One side of a robot's wrist head hangs on a pivot, and the shaft that drives the tool flange runs through the middle of it. Distances are along the pivot's axis from the head's centre, in mm.

- Head: bore Ø44 up to 44, then a pocket Ø72 from 44 to 54, with six M4 threads on Ø60 in its floor. The head's side face is at 54.
- Pivot bearing, 50 × 65 × 7, from 57 to 64; its inner ring turns with the head.
- Shaft: Ø17, up to 5,000 rpm, on two bearings 17 × 35 × 10, from 29 to 39 and from 56 to 66. Their inner rings are pressed on the shaft.
- Shaft seal, 17 × 30 × 7, from 47 to 54, fitted from the inner end or the outer.
- Gears turn inside 29.

The fixed cheek starts at 56. The head swings ±135°, with about 1 kN across the pivot. 300 a year.

The piece is a pivot outside and a bearing housing inside, all on one axis, so it is turned from C45 bar, with only the pivot's journal ground.

A Ø44 spigot, from 29 to 44, centres it in the head. A Ø71 flange fills the pocket flush with the head's side, and six M4 screws are sunk 4.5 mm into it, so nothing rubs on the cheek. The Ø50 journal takes the bearing's inner ring as a press fit, against a Ø52 shoulder at 57.

Inside are two Ø35 seats. The shaft bearings' inner rings are already tight, so the outer rings slide in. Between the seats lie the Ø30 seal seat and a Ø27 bore, which gives the inner bearing and the seal their shoulders. The wall under the journal is 7.5 mm, ample for 1 kN.

The part in FreeCAD (millimetres):

```python
"""Trunnion."""

import math
import FreeCAD as App
import Part
from FreeCAD import Vector

Z = Vector(0, 0, 1)

CLEARANCE = {3: 3.4, 4: 4.5, 5: 5.5, 6: 6.6, 8: 9, 10: 11, 12: 13.5, 16: 18}  # ISO 273
COUNTERBORE = {3: 6, 4: 7.5, 5: 9.5, 6: 11, 8: 14, 10: 17.5, 12: 20}
PRESS = 0.012  # of a bearing: on its ground journal, k5 to m5, and in a tight seat, M7
PLAY = 0.04  # of a spigot in its seat, taken off the spigot's diameter


def polar(r, angle):
    return r * math.cos(math.radians(angle)), r * math.sin(math.radians(angle))


def circle(pcd, count, start=0):
    return [polar(pcd / 2, start + 360 * k / count) for k in range(count)]


def clear(z, places, m, depth, sunk):
    """Counterbored clearance holes that go down from a face at this height."""
    cutters = []
    for x, y in places:
        cutters.append(Part.makeCylinder(CLEARANCE[m] / 2, depth, Vector(x, y, z), -Z))
        cutters.append(Part.makeCylinder(COUNTERBORE[m] / 2, sunk, Vector(x, y, z), -Z))
    return cutters


def outline(points):
    """A face through (r, z) points; a third number chamfers that corner."""
    corners = []
    for before, (r, z, *cut), after in zip([points[-1], *points], points, [*points[1:], points[0]]):
        here = Vector(r, 0, z)
        if cut:
            for p in (before, after):
                along = (Vector(p[0], 0, p[1]) - here).normalize()
                corners.append(here + along * cut[0])
        else:
            corners.append(here)
    return Part.Face(Part.makePolygon([*corners, corners[0]]))


HEAD_W = 108
HEAD_BORE = 44
TRUNNION_Y = 44
TRUNNION_SCREWS = circle(60, 6)
MITRE_BACK = 27
BEVEL_BEARING = (17, 35, 10)


def fit(d):
    """The radius of a spigot or journal that slides into a seat of this size."""
    return (d - PLAY) / 2


def journal(d):
    return (d + PRESS) / 2


CHEEK_BEARING, CHEEK_BEARING_Y = (50, 65, 7), 57
BEARING_BORE, BEARING_OD, BEARING_W = BEVEL_BEARING
INNER_BEARING, OUTER_BEARING = MITRE_BACK + 2, 56
TRUNNION_END = OUTER_BEARING + BEARING_W
TRUNNION_SEAT = BEARING_OD / 2  # H7: the inner rings turn and are pressed on, so the outer rings slide in
CROSS_SEAL, CROSS_SEAL_Y = (BEARING_BORE, 30, 7), 47  # it keeps the mitre gears' grease from the belt
TRUNNION = [
    (TRUNNION_SEAT, INNER_BEARING, 0.5),
    (fit(HEAD_BORE), INNER_BEARING, 0.8),
    (fit(HEAD_BORE), TRUNNION_Y),
    (35.5, TRUNNION_Y, 0.5),
    (35.5, HEAD_W / 2, 0.5),
    (26, HEAD_W / 2),
    (26, CHEEK_BEARING_Y),
    (journal(CHEEK_BEARING[0]), CHEEK_BEARING_Y),
    (journal(CHEEK_BEARING[0]), TRUNNION_END, 0.8),
    (TRUNNION_SEAT, TRUNNION_END, 0.5),
    (TRUNNION_SEAT, OUTER_BEARING),
    (CROSS_SEAL[1] / 2, OUTER_BEARING, 0.5),
    (CROSS_SEAL[1] / 2, CROSS_SEAL_Y),
    (13.5, CROSS_SEAL_Y),
    (13.5, INNER_BEARING + BEARING_W),
    (TRUNNION_SEAT, INNER_BEARING + BEARING_W),
]
TRUNNION_HOLES = clear(HEAD_W / 2, TRUNNION_SCREWS, 4, HEAD_W / 2 - TRUNNION_Y, sunk=4.5)

result = outline(TRUNNION).revolve(Vector(0, 0, 0), Z, 360).cut(TRUNNION_HOLES)
Part.show(result)
```
